A welded aluminium post carries the touch screen of a robot. Design the plate at its top, to which two sheet arms for the screen are screwed.

Datum: the middle of the four arm screws, on the plate's front face, which is parallel to the screen; u across, v up the slope.
- Post: 40 mm square tube, 3 mm wall, 6063, mitred. It meets the back of the plate over 40 mm in u and 62 mm in v, centred at v = -18, and is welded all round.
- Arms: each lies on the front face from u = 30 outward and is held by two M5 screws at u = ±48, v = ±25, driven from the front. Nuts can't be reached behind.
- Load: 65 N pressed on one edge of the screen, at u = 176.
- Painted black, indoors. 12 a year.

The tube is 6063, so the plate must be a weldable aluminium: 6061, laser cut, 6 mm thick. That thickness also gives the M5 screws more than one diameter of thread, which replaces the nuts nobody could reach.

A push at the screen's edge bends the plate where it leaves the tube, at u = 20: 65 N × 156 mm = 10 N m. Over 100 mm of height, 100 × 6² / 6 = 600 mm³, so about 17 MPa. Even metal softened by the weld takes that easily.

The plate is 130 × 100 mm with 8 mm corners. Its middle sits 8 mm below the screws' centre, because the mitred tube lands low. This leaves 9 mm below the tube for the weld. At the sides the threads are 28 mm from the tube, clear of the bead. It is powder coated after welding.

The model, in build123d:

```python
"""Post head. x is u and y is v; z = 0 is the back, where the tube is welded, and the brief's front face is at z = 6."""

from build123d import *

POST_PLATE_T = 6
POST_HEAD = (130, 100)
POST_HEAD_V = -8
WING_HOLES = [(48, -25), (48, 25)]
CUT, SIDES = Mode.SUBTRACT, (-1, 1)


def holes(points, d):
    """Round holes in the sketch being drawn."""
    with Locations(*points):
        Circle(d / 2, mode=CUT)


POST_HEAD_HOLES = [(side * y, v) for side in SIDES for y, v in WING_HOLES]


def post_head_flat():
    with BuildSketch() as sketch:
        with Locations((0, POST_HEAD_V)):
            RectangleRounded(*POST_HEAD, 8)
        holes(POST_HEAD_HOLES, 5)
    return sketch.sketch


sketch = post_head_flat()
thickness = POST_PLATE_T

with BuildPart() as part:
    extrude(sketch, thickness)

result = part.part
```
